Job: turn the latch in a pod's lid by 90°. SEMI E62 fixes the working end: a 5 mm stem and a head 13 long and 4 high, its top 11 mm in front of the door's face.

Measured back from that face, the key passes a 14.5 mm hole in a 14 mm plate. Behind the plate come two ball bearings (8 bore, 16 outside, 5 wide) with a 4 mm spacer between; their inner rings are 10.6 across. A lever with an 8 mm bore follows, from 28 to 39 mm, held by a 3 mm cross pin at 35. The pin lies at 45° to the head's long side: seen from in front of the door, with the head upright, it runs from upper left to lower right.

Normal torque is 1.7 N m. If one lid latch jams, the whole drive acts on a single key: 10 N m. The key must not yield then. It is wiped with alcohol, and static charge drains through it. 400 a year.

The standard's 5 mm stem decides the material. At 10 N m its shear stress is 16 · 10,000 / (π · 5³) = 407 MPa. Stainless 304 would manage the normal 1.7 N m (69 MPa) but twist out of shape in a jam. 17-4PH bar, hardened as sold to condition H1025, yields at about 580 MPa in shear, and needs no heat treatment after machining.

The key is turned in one piece, then the head is milled to 13 x 5 mm and 4 mm high. A 14 mm collar fills the plate's hole with 0.25 mm all round and lies flush with the face. Behind it a 10 mm shoulder, 1 mm long, meets the front bearing's inner ring and clears the outer one. From there an 8 mm journal runs to 40 mm, through both bearings and the lever.

The cross hole is drilled at 45° to the head. Passivating leaves the surface bare, so charge can drain.

The part in build123d (millimetres):

```python
"""Latch key. SEMI E62: stem 5, head 13 x 4."""

from collections import namedtuple
from math import acos, sin, tan
from build123d import *

KEY_COLLAR_D = 14
KEY_HEAD_T = 4
KEY_HEAD_R = 1.5
SMALL_PIN_D = 3


def both(v, about=0):
    return about - v, about + v


def symmetric(right):
    """A whole outline from its right half."""
    return [*right, *[(-p[0], *p[1:]) for p in reversed(right)]]


Bearing = namedtuple("Bearing", "bore outside width shoulder inner_ring outer_ring")
BEARING = {608: Bearing(8, 22, 7, 18, 12.5, 13), 626: Bearing(6, 19, 6, 16, 10.2, 10.7), 688: Bearing(8, 16, 5, 14, 10.6, 11)}
DOOR_T = 14
KEY_HOUSING_T = 16
HOUSING_BACK_Y = DOOR_T + KEY_HOUSING_T
LEVER_PIN_Z = 5
CUT = Mode.SUBTRACT
FROM_FOOT = (Align.CENTER, Align.CENTER, Align.MIN)
WAY = {"+x": (1, 0, 0), "-x": (-1, 0, 0), "+y": (0, 1, 0), "-y": (0, -1, 0), "+z": (0, 0, 1), "-z": (0, 0, -1)}


def outline(corners):
    """A face through the corners (u, v) or (u, v, radius)."""
    points, edges, ends = [Vector(*c[:2]) for c in corners], [], []
    for k, (p, corner) in enumerate(zip(points, corners)):
        radius = corner[2] if len(corner) > 2 else 0
        if not radius:
            ends.append((p, p))
            continue
        back, on = (points[k - 1] - p).normalized(), (points[(k + 1) % len(points)] - p).normalized()
        half = acos(back.dot(on)) / 2
        ends.append((p + back * (radius / tan(half)), p + on * (radius / tan(half))))
        edges.append(Edge.make_three_point_arc(ends[-1][0], p + (back + on).normalized() * (radius / sin(half) - radius), ends[-1][1]))
    edges += [Edge.make_line(a[1], b[0]) for a, b in zip(ends, ends[1:] + ends[:1]) if (a[1] - b[0]).length > 1e-6]
    return Face(Wire(edges))


def slab(corners, axis, start, end, mode=Mode.ADD):
    """Extrudes an outline along an axis. Its corners are (y, z) for x, (x, z) for y and (x, y) for z."""
    plane = {"x": Plane.YZ.offset(start), "y": Plane.XZ.offset(-start), "z": Plane.XY.offset(start)}[axis]
    extrude(plane * outline(corners), end - start, dir=WAY["+" + axis], mode=mode)


def turned(profile, mode=Mode.ADD):
    """Revolves an outline of (radius, z) about z."""
    revolve(Plane.XZ * outline(profile), Axis.Z, mode=mode)


def rod(d, points, way, length, mode=Mode.ADD):
    with Locations(*[Plane(p, z_dir=WAY.get(way, way)) for p in points]):
        Cylinder(d / 2, length, align=FROM_FOOT, mode=mode)


def drill(d, points, way, depth):
    rod(d, points, way, depth, CUT)


stem, neck, head_half_l, collar = 2.5, 7, 6.5, KEY_COLLAR_D / 2
shoulder, shoulder_l, journal, end, edge = 5, 1, BEARING[688].bore / 2, -40, 0.5
pin_z = -HOUSING_BACK_Y - LEVER_PIN_Z
with BuildPart() as p:
    turned([(0, neck), (stem, neck), (stem, 0), (collar, 0), (collar, shoulder_l - DOOR_T), (shoulder, shoulder_l - DOOR_T), (shoulder, -DOOR_T),
            (journal, -DOOR_T), (journal, end + edge), (journal - edge, end), (0, end)])
    slab(symmetric([(head_half_l, neck), (head_half_l, neck + KEY_HEAD_T, KEY_HEAD_R)]), "x", *both(stem))
    drill(SMALL_PIN_D, [(-journal, journal, pin_z)], (1, -1, 0), 3 * journal)

result = p.part
```
